A driverless tractor of about 1,000 kg is tied down on trailers and sometimes towed when dead. It needs four fixed points for hooks, shackles or ropes.

- Two hang under the nose, at the hull's lower side edges, 260 mm above the ground. Two stand on the flat top of a steel block at the tail. All four are the same piece.
- Each must take 10 kN in any direction, including square to its own plane.
- It must accept hooks and shackles up to 25 mm thick.
- Under the nose, at least 180 mm of ground clearance must remain.
- Ropes may run directly over it, so no edge may cut them.
- Mud, snow and road salt.
- 400 a year.

Laser-cut S355 plate, welded on by its base, does this with no forming. The hole is 30 mm, which passes a 25 mm hook, with 17 mm of plate above it and 13 mm below.

The sideways pull sets the thickness. A hook pulled that way bears on the hole's rounded upper edge, up to 48 mm above the base. On an 88 mm base of 12.7 mm plate, less its rounded corners, 10,000 x 48 / 2,267 gives 212 MPa. In 8 mm plate the same pull would give over 500 MPa, beyond the steel's 355. How the hull's thinner corner takes this pull is to be tested. At the tail, an eye centred 930 mm behind the machine's middle would reach 3 mm past the block's rear edge, which leaves no room for the weld round its end. The block's designer is asked to set the two eyes there 10 mm further forward, which leaves almost 7 mm for that weld.

The eye is 60 mm high, so 200 mm of clearance remains under the nose. Its sides lean in from 88 mm at the base to 56 mm at the top, and put the width where the bending is greatest. The top corners have a 24 mm radius. Laser-cut edges that are only broken by 0.2 to 0.5 mm can cut a rope pulled tight over them, so the edges of the hole and of the outline are milled to a 5 mm radius on both faces before welding. Only the base's own edges stay square, for the weld. Beside the hole, 20 mm above the base, the rounded plate keeps a section modulus of about 1,190 mm³, and 10,000 x 28 / 1,190 gives 235 MPa, still within the steel's 355. Powder coat follows.

The model below shows one eye alone, without its place at the tail.

The model, in CadQuery:

```python
"""Lashing eye. For towing and for tying down on a trailer"""

import cadquery as cq

PL13 = 12.7

result = (
    cq.Workplane("XZ")
    .polyline([(44, 0), (28, 60), (-28, 60), (-44, 0)])
    .close()
    .extrude(PL13 / 2, both=True)
    .edges("|Y")
    .edges(">Z")
    .fillet(24)
    .faces("<Y")
    .workplane(origin=(0, 0, 28))
    .hole(30)
    .faces("<Y or >Y")
    .edges("not <Z")
    .fillet(5)  # spares the ropes; the base's own two edges stay square for the weld
)
```
